We need 40 slotted discs a year. Two of them turn on crossed shafts, 56.5 mm apart, at up to 1,440°/s. While one is parked, the other passes through its slot, even if the parked one is 2.5° off. The rims must overlap by 20 mm.

Measure from the shaft's axis and the front face of the metal hub that carries the disc. The planes cross 1.5 mm in front of that face. The hub is 11 mm wide and reaches 8 mm back, with corners cut 1.5 mm. Its tongue ends 9 mm from the axis, square to the slot's direction, with an M3 thread in its end, 4 mm back. A set screw stands 0.5 mm out of the flank on the slot's side, level with the axis. The 5 mm shaft, 4.4 to 4.6 mm over its flat, ends 0.5 mm in front of the face; the flat looks toward the slot.

Stay within 42 mm of the axis, and within 15 mm of the axis behind the disc, screw head included. A jam brings 0.41 N·m.

The planes cross 1.5 mm in front of the hub, so a 3 mm disc lies centred in the other's slot. At 80 mm across, with its rim's centre 1 mm toward the slot to offset most of the missing weight, it reaches 39 to 41 mm. The rims overlap by at least 23.5 mm.

An error of 2.5° moves the slot's mouth by 1.8 mm. A slot of 8 mm leaves 2.5 mm on either side.

I print it in PETG, face down, with a fork on its back that takes the torque on the hub's flanks. The fork prints a little narrow and is milled to 11.05 mm. A screw through its 3 mm end wall pulls it against the tongue; with washer and head it ends 14.3 mm from the axis. The jaw on the slot's side stops short, clear of the set screw. The bore, 5.3 mm and 4.9 mm over its flat, only clears the shaft's tip.

The part in CadQuery (millimetres):

```python
"""Disc. Its back lies on z = 0; the slot and the bore's flat look toward +y, and the fork opens toward -x."""

import cadquery as cq

SHAFT_D = 5
SHAFT_FLAT = 2  # from the axis
SCREW_HOLE = 3.4  # ISO 273 medium, for M3
DISC_D, DISC_T = 80, 3
SLOT_W = 8
SLOT_END = 5.3  # from the axis
BALANCE = 1  # the rim's centre lies this far toward the slot, which makes up for most of the slot's missing weight
BORE_PLAY, FLAT_PLAY = 0.3, 0.25  # the D bore stands clear of the shaft's tip, which is 4.4 to 4.6 over its flat
FORK_JAW, FORK_WALL, FORK_R = 3.5, 3, 5  # on the disc's back, round the hub's tongue
FORK_PLAY, FORK_CORNER, FORK_LEAD = 0.05, 1.5, 0.5
HUB_W, HUB_L = 11, 8
TONGUE = 9  # from the axis to the end of the hub's tongue

reach = TONGUE + FORK_WALL

# The fork slides over the hub's tongue from the side, and one screw draws its end wall against the tongue
tongue_space = (
    cq.Workplane("XY")
    .center(TONGUE - reach, 0)
    .rect(2 * reach, HUB_W + FORK_PLAY)
    .extrude(-HUB_L)
    .edges("|Z")
    .fillet(FORK_CORNER)
)
fork = (
    cq.Workplane("XY")
    .center((reach - HUB_W / 2) / 2, 0)
    .rect(reach + HUB_W / 2, HUB_W + 2 * FORK_JAW)
    .extrude(-HUB_L)
    .edges("|Z and >X")
    .fillet(FORK_R)
    .cut(tongue_space)
)
mouth = cq.selectors.BoxSelector(
    (0, -HUB_W / 2 - FORK_PLAY, -HUB_L - 0.1),
    (TONGUE + FORK_PLAY, HUB_W / 2 + FORK_PLAY, -HUB_L + 0.1),
)
fork = fork.edges(mouth).chamfer(FORK_LEAD)
fork = fork.cut(  # one jaw ends beside the slot
    cq.Workplane("XY")
    .box(reach, reach, HUB_L, centered=False)
    .translate((SLOT_W / 2 - reach, 0, -HUB_L))
)
fork = fork.cut(
    cq.Workplane("YZ", origin=(reach, 0, -HUB_L / 2))
    .circle(SCREW_HOLE / 2)
    .extrude(-FORK_WALL)
)

slot = (
    cq.Workplane("XY")
    .center(0, SLOT_END + DISC_D / 2)
    .slot2D(DISC_D, SLOT_W, 90)
    .extrude(DISC_T)
)
bore = (  # for the tip of the 5 mm D shaft
    cq.Workplane("XY")
    .circle((SHAFT_D + BORE_PLAY) / 2)
    .extrude(DISC_T)
    .cut(
        cq.Workplane("XY")
        .center(0, SHAFT_FLAT + FLAT_PLAY + SHAFT_D / 2)
        .rect(SHAFT_D, SHAFT_D)
        .extrude(DISC_T)
    )
)
disc = (
    cq.Workplane("XY")
    .center(0, BALANCE)
    .circle(DISC_D / 2)
    .extrude(DISC_T)
    .cut(slot)
    .union(fork)
    .cut(bore)
)

result = disc
```
